A treadmill deck folds about two shoulder screws, one through each side rail. We need the threaded piece that anchors the screw in the rail. Take the rail's mid-plane as datum, with outward positive. The rail is steel tube, 20 mm wide and 40 mm high with 1.5 mm walls, and can be drilled to suit. The screw is ISO 7379 with a 12 mm shoulder 45 mm long and an M10 thread 16 mm long; its shoulder must tighten against your piece. A nylon washer, 13 mm bore, 24 mm outside and 2.5 mm thick, turns between your piece and a steel sleeve in the upright. The sleeve's bore bears on the screw from +15 to +57 mm. The washer must not rub on the painted rail. The load is 1,250 N downward at the middle of that bore. Quantity: 60,000 a year.

The load acts 36 mm outside the rail's mid-plane, so the anchor must resist tilting as well as shear. A nut on one 1.5 mm wall would bend it. I use a steel bush through both walls, turned from bar, tapped M10 and welded in.

With the walls 18.5 mm apart, the outer one carries 1,250 x 45.25 / 18.5 = 3,060 N. On a 16 mm bush that is 3,060 / (16 x 1.5) = 127 MPa of bearing pressure, which S235 takes.

The bush runs from -11 to +12.3 mm. Its outer end stands 2.3 mm proud of the rail, so the washer runs on the bush and clears the paint. Bush and washer reach +14.8 mm, leaving 0.2 mm of play to the sleeve. The 16 mm thread ends inside the 23.3 mm length, and the 16 mm diameter leaves a seat for the screw's shoulder round the thread.

CAD program (CadQuery, mm):

```python
"""Pivot bush."""

import cadquery as cq

bush_d = 16
bush_from = -11
bush_to = 12.3

result = (
    cq.Workplane("XY", origin=(0, 0, bush_from))
    .circle(bush_d / 2)
    .circle(5)
    .extrude(bush_to - bush_from)
)
```
